Equal sheets make up the core of a ten-pole servo motor rotor. Zero is the shaft's axis.

- Shaft seat: 22 mm s6, no key. The press fit passes on 22.8 N m.
- Magnets: three rows of ten, each 12.4 wide, 23 long and 3.2 thick in the middle, with flat undersides. They are glued on and must be placed without a jig.
- A 0.3 mm bandage over the magnets brings the rotor to 50 mm.
- Each row has its own pack of sheets, 23.5 mm long. The packs are turned 2 degrees from each other on the shaft, by pins in the press.
- The flux in the core is nearly steady. The top speed is 6000 rpm.
- The rotor should start and stop quickly. Its sheets should be in balance as made; what magnets and run-out leave is drilled out of two balancing plates, one at each end of the core.
- 8,000 rotors a year.

Steady flux makes little eddy loss, so 0.5 mm M400-50A is enough, and 47 sheets make a 23.5 mm pack. A progressive die stamps them from strip with baking varnish, which bonds each pack. The bore is shaved to 22 H7, because the press fit carries all the torque.

Outside are ten flats, 21.5 mm from the axis: 25 less the bandage and the magnet. Between them stand ribs 0.6 mm high, which leave 12.6 mm for a 12.4 mm magnet and so place it without a jig.

Ten holes of 4.5 mm on a 34.6 mm circle take out weight and inertia. They lie under the middles of the magnets, where the flux parts to both sides, and leave 4 mm of steel round the bore for the press fit. The press's pins hold the packs by these holes and set the 2 degrees. Everything repeats ten times, so the sheet is balanced.

The model, in CadQuery:

```python
"""Rotor lamination."""

import math
import cadquery as cq

POLES = 10
ROTOR_SHEET, ROTOR_D, BANDAGE_T = 0.5, 50, 0.3
MAGNET_W = 12.4
MAGNET_T = 3.2
MAGNET_PLAY = 0.2
CORE_FLAT = ROTOR_D / 2 - BANDAGE_T - MAGNET_T
CORE_RIB = 0.6
LIGHTENING_D, LIGHTENING_CIRCLE = 4.5, 34.6  # the press's pins hold each row's pack by these holes, and turn it on by the stagger
SEAT_D = 22


def polar(radius, degrees):
    return (radius * math.cos(math.radians(degrees)), radius * math.sin(math.radians(degrees)))


def spun(point, degrees):
    """A corner (x, y) turned about the axis."""
    c, s = polar(1, degrees)
    return (point[0] * c - point[1] * s, point[0] * s + point[1] * c)


def rotor_outline():
    """Ten flats for the magnets, with a rib between each two."""
    v, top = (MAGNET_W + MAGNET_PLAY) / 2, CORE_FLAT + CORE_RIB
    return [spun(c, k * 360 / POLES) for k in range(POLES) for c in ((top, -v), (CORE_FLAT, -v), (CORE_FLAT, v), (top, v))]


def on_rib_top(edge):
    """Whether an upright edge is at a rib's outer corner, not at its foot."""
    foot = math.hypot(CORE_FLAT, (MAGNET_W + MAGNET_PLAY) / 2)
    return math.hypot(edge.Center().x, edge.Center().y) > foot + CORE_RIB / 2


lamination = (
    cq.Workplane("XY")
    .polyline(rotor_outline())
    .close()
    .extrude(ROTOR_SHEET)
    .edges("|Z")
    .filter(on_rib_top)
    .fillet(0.25)
)
lamination = (
    lamination.faces(">Z")
    .workplane(origin=(0, 0, 0))
    .hole(SEAT_D)
    .faces(">Z")
    .workplane(origin=(0, 0, 0))
    .polarArray(LIGHTENING_CIRCLE / 2, 0, 360, POLES)
    .hole(LIGHTENING_D)
)

result = lamination
```
